Keep a battery from leaving its place when the robot is tipped or jolted in a van; take 3 g upward. The pack weighs 3.8 kg and is 200 mm wide, 135 mm deep and 75 mm high. It stands in a shallow tray that stops it fore and aft, but not sideways.

Two M6 threads are ready in the chassis, 116 mm each side of the pack's centre line and 17 mm ahead of its middle. The seats round them are level with the pack's underside. An opening in the chassis begins 17 mm ahead of the threads. The terminals stand on the pack's top, 49 mm behind its middle, and must stay clear. A 6 mm foam pad goes between this part and the pack, to be squeezed by 2 mm. The pack is changed in service: it is lifted a little and drawn out to the rear. 200 a year.

A hat-shaped strip over the pack does the whole job with two screws. It is laser-cut from 2 mm S235, bent four times and zinc plated.

The legs stand 200.8 mm apart inside, 0.4 mm clear of the pack on each side, so they also stop it sideways. The top's underside is at 75 + 6 − 2 = 79 mm, which squeezes the pad by the 2 mm asked when the feet are screwed down.

At 3 g the pack lifts with 112 N. This acts at the pack's middle, 17 mm behind the strap's, so the pack pivots on its front lower edge, and the strap takes up to 112 × 67.5/50.5 = 150 N. Taken as a simple beam, the top sees 150 × 200/8 = 3,750 N mm. With 28 mm of width that is 201 MPa, under the steel's 235.

The 28 mm also fits the place: it ends 3 mm short of the chassis opening and well ahead of the terminals. The feet reach 126 mm from the centre, with 6.6 mm holes, and the screw heads clear the bends. The feet are bent first, then the legs.

CAD program (build123d, mm):

```python
"""Battery strap. z = 0 is the underside of its feet; y = 0 is the line of its two screws, 17 mm ahead of the pack's middle."""

from build123d import *

SIDES = (1, -1)  # left, right
CLEAR = {3: 3.4, 4: 4.5, 5: 5.5, 6: 6.6, 8: 9}  # clearance holes, ISO 273 medium
CUT = Mode.SUBTRACT
SHEET_T = 2
BATTERY = (200, 135, 75)
STRAP_Y = 100
STRAP_W = 28
STRAP_SCREW_X = 116
PAD_T = 6
PAD_SQUEEZE = 2
BATTERY_PLAY = 0.4


def rounded_strip(points, radius, thickness):
    """The section of a bent strip: its one face follows points, the other lies to their left; radius is that inside each bend."""
    points = [Vector(p) for p in points]
    ways = [(b - a).normalized() for a, b in zip(points, points[1:])]
    lefts = [Vector(-w.Y, w.X) * thickness for w in ways]
    other = [points[0] + lefts[0], *(p + (a + b) / (1 + a.dot(b) / thickness ** 2) for p, a, b in zip(points[1:], lefts, lefts[1:])), points[-1] + lefts[-1]]
    face = Face(Wire.make_polygon(points + other[::-1]))
    for k, (a, b) in enumerate(zip(ways, ways[1:]), 1):
        inner, outer = (other[k], points[k]) if a.cross(b).Z > 0 else (points[k], other[k])
        for corner, r in ((inner, radius), (outer, radius + thickness)):
            face = face.fillet_2d(r, [face.vertices().sort_by_distance(corner)[0]])
    return face


STRAP_HOLES = [(s * STRAP_SCREW_X, STRAP_Y) for s in SIDES]
STRAP_H = BATTERY[2] + PAD_T - PAD_SQUEEZE

leg, foot = BATTERY[0] / 2 + BATTERY_PLAY, STRAP_SCREW_X + 10
with BuildPart() as strap:
    extrude(Plane.XZ * rounded_strip([(-foot, 0), (-leg, 0), (-leg, STRAP_H), (leg, STRAP_H), (leg, 0), (foot, 0)], SHEET_T, SHEET_T), amount=STRAP_W / 2, both=True)
    with Locations(*[(x, 0) for x, _ in STRAP_HOLES]):
        Cylinder(CLEAR[6] / 2, 10, mode=CUT)

result = strap.part
```
